An operating panel on a cabinet door has five keys, which pass a finger's push to switches on a circuit board. This part is everything between finger and switch.

Datum: the board's front face and the fascia's centre; x to the right, z up.

- Switches 2.6 mm high stand at x 62, z ±8, and at x 82.5, z 0 and ±11.5.
- The fascia is 2 mm thick, with its back 6 mm ahead of the board.
- Its openings are an oval 16.8 × 32.8 mm at x 62, split by a level web of 1.7 mm, and three ovals 12.8 × 9.3 mm at x 82.5.
- Keys must stand proud of the fascia, return by themselves and not fall out.
- Room: x 49 to 99, z ±19.9 mm, with 0.6 mm radii where the fascia's walls meet its back.
- Indoors, 0 to 40 °C. 800 a year.

Five loose keys would each need a guide and a spring, so I mould all five on one silicone membrane. The rubber is hinge and return spring at once, and the membrane, wider than the openings, keeps the keys in.

A rim between board and fascia clamps the keypad without screws when the panel is closed. At 6 mm deep it would only fill the space of 6 mm: nothing would squeeze it, and the keypad could slip sideways until its keys rub. So the rim is 6.3 mm deep, with 0.18 mm of the extra behind the membrane and 0.12 mm in front; closing the panel squeezes it by 5% and leaves the membrane in its place. Only this grip holds the keypad sideways, so the keys are centred in their openings as the panel is closed. The rim is 38.8 mm high, which all but clears the radii in the fascia's corners. The membrane is 0.8 mm thick and lies 3.6 mm ahead of the board. Under each key a 3 mm stud bridges the last 1 mm to its switch, so a push lands on the switch and not beside it.

The keys are 0.4 mm smaller than their openings on every side, and taper slightly towards the front, so they don't rub while the rim holds them centred. They stand 1.5 mm proud of the fascia. The rim's walls have 1° of draft for the mould, which parts at the membrane.

The model, in build123d:

```python
"""Keypad. Its front looks to -y, and the board's front face lies at y = -46.5."""

from build123d import *

DRAFT = 1
ROOT_R = 0.6
FASCIA_H = 44
FASCIA_Y = -54.5
FASCIA_T = 2
DISPLAY_BOARD_Y = -46.5
ARROW_X, ARROW_SIZE = 62, (16, 32)
KEY_X, KEY_SIZE, KEY_PITCH = 82.5, (12, 8.5), 11.5
KEY_SWITCH_H, MEMBRANE_T = 2.6, 0.8
MEMBRANE_Y = DISPLAY_BOARD_Y - KEY_SWITCH_H - 1
RIM_SQUEEZE = (0.18, 0.12)  # the free rim's extra depth, behind the membrane and in front
RIGHT = (1, 0, 0)
BACK = (0, 1, 0)
UP = (0, 0, 1)
CUT = Mode.SUBTRACT
CENTRE = [(0, 0)]


def both(size):
    return (-size, size)


def grid(us, vs):
    return [(u, v) for v in vs for u in us]


def row(pitch, count, middle=0):
    return [middle + pitch * (k - (count - 1) / 2) for k in range(count)]


def pattern(sketch, points):
    return Sketch([Pos(*point) * face for point in points for face in sketch.faces()])


def circles(d, points=CENTRE):
    with BuildSketch() as circle:
        Circle(d / 2)
    return pattern(circle.sketch, points)


def rectangles(w, h, points=CENTRE, r=0):
    with BuildSketch() as rectangle:
        RectangleRounded(w, h, r) if r else Rectangle(w, h)
    return pattern(rectangle.sketch, points)


def pad(sketch, axis, start, end, mode=Mode.ADD, draft=0):
    """With draft, in degrees, it narrows from start to end."""
    plane, way = {"x": (Plane.YZ.offset(start), RIGHT), "y": (Plane.XZ.offset(-start), BACK), "z": (Plane.XY.offset(start), UP)}[axis]
    extrude(plane * sketch, amount=abs(end - start), dir=Vector(way) * (end - start), taper=draft, mode=mode)


def pocket(sketch, axis, start, end, draft=0):
    pad(sketch, axis, start, end, CUT, draft)


def key_shapes(play):
    with BuildSketch() as keys:
        with Locations((ARROW_X, 0)):
            Ellipse(ARROW_SIZE[0] / 2 + play, ARROW_SIZE[1] / 2 + play)
            Rectangle(2 * ARROW_SIZE[0], 2.5 - 2 * play, mode=CUT)
        with Locations(*grid([KEY_X], row(KEY_PITCH, 3))):
            Ellipse(KEY_SIZE[0] / 2 + play, KEY_SIZE[1] / 2 + play)
    return keys.sketch


KEYS = grid([ARROW_X], both(ARROW_SIZE[1] / 4)) + grid([KEY_X], row(KEY_PITCH, 3))

middle = [((ARROW_X + KEY_X - 1) / 2, 0)]
wide, high = KEY_X - ARROW_X + 23, FASCIA_H - 2 * (FASCIA_T + ROOT_R)
with BuildPart() as keypad:  # a membrane on a rim carries the keys, each over its switch
    for end, floor in ((DISPLAY_BOARD_Y + RIM_SQUEEZE[0], MEMBRANE_Y), (FASCIA_Y + FASCIA_T - RIM_SQUEEZE[1], MEMBRANE_Y - MEMBRANE_T)):
        pad(rectangles(wide, high, middle, 3), "y", MEMBRANE_Y, end, draft=DRAFT)
        pocket(rectangles(wide - 3, high - 3, middle, 1.5), "y", end, floor, DRAFT)
    for root, top in zip(key_shapes(0).faces(), key_shapes(-0.12).faces()):
        loft([Plane.XZ.offset(-MEMBRANE_Y) * root, Plane.XZ.offset(1.5 - FASCIA_Y) * top], ruled=True)
    pad(circles(3, KEYS), "y", MEMBRANE_Y, DISPLAY_BOARD_Y - KEY_SWITCH_H)

result = keypad.part
```
